Design the movable mount for the air cylinder that shifts a picker's carriage along two rods. Users slide it to set the travel and lock it by hand, without tools.

Positions are from the midline between the rods:
- rods, 20 across, at 85 to either side;
- cylinder in the middle, level with the rods: nose M22 × 1.5, 20 long, with a nut 8 thick and 27 across flats;
- a shock absorber, M14 × 1.5, on the side where the user stands, 52 from the middle and level with the rods. It faces the carriage, as the cylinder's nose does.

Side covers stand 123 from the middle. The space above the beam is free on the user's side. At 0.8 MPa the cylinder pushes with 393 N along the rods. The rods' spacing varies slightly from beam to beam, and the bracket must not bind. Yearly need: 600.

Two close bores would jam whenever the rods' spacing is off. So only the near rod guides: a hub 40 long, bored 20.03. The far rod runs in a slot 24 long and 20.1 high, which merely keeps the bracket level.

The cylinder pushes 85 mm from the near rod, a moment of 393 × 0.085 = 33 N m, and the hub has to take it alone. That is why it is twice as long as the 20 mm crossbar.

A 2 mm slit opens the hub's outer side. An M8 hand lever, 18 mm from the rod's axis, closes it. About 8 N m by hand gives 5 kN, enough to hold the cylinder by friction.

A pocket 42 wide thins the bar to 10 where the nose passes, since 10 of wall and 8 of nut fit the 20 mm nose. The absorber has the full 20 mm of thread.

It is milled from 6061 bar: bore, slot and nose hole in one set-up, so they stay parallel, and the slit last.

CAD program (CadQuery, mm):

```python
"""Kick bracket. Carries the kick cylinder. Its long hub slides and is locked on the near rod; the far rod, in a slot, only keeps it level."""

import cadquery as cq

ROD_Y = 85
ROD_D = 20
CLAMP_T = 20
CLAMP_H = 36
BRACKET_LEVER_Y = -103
SLIT = 2
BRACKET_HUB = 40
HUB_EDGE = 17 - ROD_Y
BRACKET_SLOT = 24
BUFFER_Y = -52
NOSE_HOLE = 22.25
NOSE_SEAT = 10
NOSE_ROOM = 42
CLEAR = {3: 3.4, 4: 4.5, 5: 5.5, 6: 6.6, 8: 9, 10: 11}

near, far, h, face = -ROD_Y - 28, ROD_Y + 18, CLAMP_H / 2, CLAMP_T / 2
front = cq.Workplane("YZ", origin=(face, 0, 0))
back = cq.Workplane("YZ", origin=(-face, 0, 0))
top = cq.Workplane("XY", origin=(0, 0, h))
bore = ROD_D + 0.03

bracket = (
    front.moveTo((near + far) / 2, 0)
    .rect(far - near, CLAMP_H)
    .extrude(-BRACKET_HUB)
    .edges("|X")
    .fillet(4)
    # only the hub keeps the full length along the rod
    .copyWorkplane(back)
    .moveTo(HUB_EDGE, -h)
    .rect(far - HUB_EDGE, CLAMP_H, centered=False)
    .cutBlind(-(BRACKET_HUB - CLAMP_T))
    # near rod bore with its lead-in, and the far rod's slot
    .copyWorkplane(front)
    .pushPoints([(-ROD_Y, 0)])
    .cskHole(bore, bore + 1, 90)
    .copyWorkplane(front)
    .pushPoints([(ROD_Y, 0)])
    .slot2D(BRACKET_SLOT, ROD_D + 0.1)
    .cutBlind(-CLAMP_T)
    # cylinder nose and buffer
    .copyWorkplane(front)
    .rect(NOSE_ROOM, CLAMP_H)
    .cutBlind(-(CLAMP_T - NOSE_SEAT))
    .copyWorkplane(front)
    .pushPoints([(0, 0)])
    .hole(NOSE_HOLE)
    .copyWorkplane(front)
    .pushPoints([(BUFFER_Y, 0)])
    .hole(14)
    # clamp screw: clearance above the slit, 8 mm below it
    .copyWorkplane(top)
    .pushPoints([(0, BRACKET_LEVER_Y)])
    .cboreHole(8, CLEAR[8], h)
    .copyWorkplane(front)
    .moveTo(near, -SLIT / 2)
    .rect(-ROD_Y - near, SLIT, centered=False)
    .cutBlind(-BRACKET_HUB)
)

result = bracket
```
